A tie rod on a robot's wrist has to run clear of the casting that it holds level. Your part keeps that distance.

Take the casting's machined face, 38 mm in diameter, as zero. The rod end's ball has a flat face 26.5 mm out from it, 16.9 mm in diameter. A 14 mm shoulder pin passes through the ball and your part into the casting, and its M10 thread clamps the stack. Round the ball sits the rod end's eye, 34 mm in diameter and 13.5 mm wide, centred 36 mm from zero. It turns, tilts slightly, and must not touch.

The rod's force acts across the pin in the plane of the eye: 0.4 kN at rest; allow 2.4 kN for a jammed tool. Indoors, 400 a year.

The part is a clamped sleeve loaded from the side, so its foot should be broad and its tip slim. I turn it from C45 bar.

It is 26.5 mm long with a 14.2 mm bore, which slides over the pin. The first 18.5 mm are 30 mm in diameter. A cone then narrows to 19 mm at the ball, covering the ball's flat and leaving the eye free to tilt.

The broad foot helps the joint stay closed. A jam makes 2.4 kN × 36 mm = 86 N·m there, which asks for about 19 kN of clamp. A straight 19 mm sleeve would ask for 23 kN. At rest it needs only about 3 kN. In a full jam the M10 may not hold 19 kN, and then the pin's shank takes part of the bending; I accept that for a rare event.

The model, in CadQuery:

```python
"""Horn spacer."""

import cadquery as cq

FRONT_ROD_Y = -98
HORN_Y = -62
EYE_BORE = 14
EYE_BALL_W = 19
WASHER_T = 3
BALL_SPACER = (EYE_BORE + 0.2, 19, WASHER_T)
HORN_SPACER_L = HORN_Y - FRONT_ROD_Y - EYE_BALL_W / 2
HORN_SPACER_OUTSIDE = [(15, 0), (15, HORN_SPACER_L - 8), (BALL_SPACER[1] / 2, HORN_SPACER_L)]
outline = [(BALL_SPACER[0] / 2, 0), *HORN_SPACER_OUTSIDE, (BALL_SPACER[0] / 2, HORN_SPACER_L)]

result = cq.Workplane("XZ").polyline(outline).close().revolve(360, (0, 0), (0, 1))
```
